We need the piece that joins a robot's neck to the drive that turns it.

Datum: the centre of the drive's output face, looking down. That face is 33 mm across, with four M3 threads on a 25 mm circle at 45, 135, 225 and 315 degrees. A 3 mm dowel at 0 degrees, 12.5 mm out, stands 4 mm proud, as does a 10 mm cable tube in the middle. Round the output lies a fixed ring, 43 mm across and 2 mm lower.

Above stand four 12 mm rods with M4 threads in their ends, 21.2 mm out at 0, 90, 180 and 270 degrees. They carry a 6 kg head whose centre is 250 mm up and which may lean 35 degrees. Peak turning torque is 11 N m. A collar leaves 88 mm across. Make one a year.

Two bolt patterns, turned 45 degrees from each other, have to meet in one stiff piece. A plain disc does it: 8 mm 6061-T6, 58 mm across, its outline laser-cut and all its holes drilled on a mill in one clamping. For one a year a jig would not pay. It reaches 1.8 mm past the rods.

The rods' screws come from below, over a ring that stands still 2 mm lower. Even a button head, 2.2 mm high, would rub on it, so these M4 screws are countersunk flush. Their heads just clear the 33 mm output face as well.

The leaning head gives 6 x 9.81 x 0.25 x sin 35° = 8.4 N m. Across opposite rods 42.4 mm apart that is about 200 N, light work for M4.

Four 3.4 mm holes take the drive's bolts from above. The dowel's hole fixes the head's direction, and a 10.1 mm bore fits over the cable tube.

The model, in CadQuery:

```python
"""Neck foot."""

import math
import cadquery as cq

CLEAR = {3: 3.4, 4: 4.5}  # screw clearance holes, ISO 273
BOLTS, BOLT = 4, 3
OUT_CIRCLE = 25
SLEEVE = 10
NECK_ROD = 15
NECK_FOOT_T = 8

result = (
    cq.Workplane("XY")
    .circle(29)
    .extrude(NECK_FOOT_T)
    .faces(">Z")
    .workplane(origin=(0, 0, 0))
    .hole(SLEEVE + 0.1)
    .polarArray(OUT_CIRCLE / 2, 180 / BOLTS, 360, BOLTS)
    .hole(CLEAR[3])
    # The dowel, as thick as the bolts, that clocks what is bolted to the reducer's flange.
    .pushPoints([(OUT_CIRCLE / 2, 0)])
    .hole(BOLT)
    # For ISO 10642 heads.
    .faces("<Z")
    .workplane(origin=(0, 0, 0))
    .polarArray(math.hypot(NECK_ROD, NECK_ROD), 0, 360, 4)
    .cskHole(CLEAR[4], 2 * 1.12 * 4, 90)
)
```
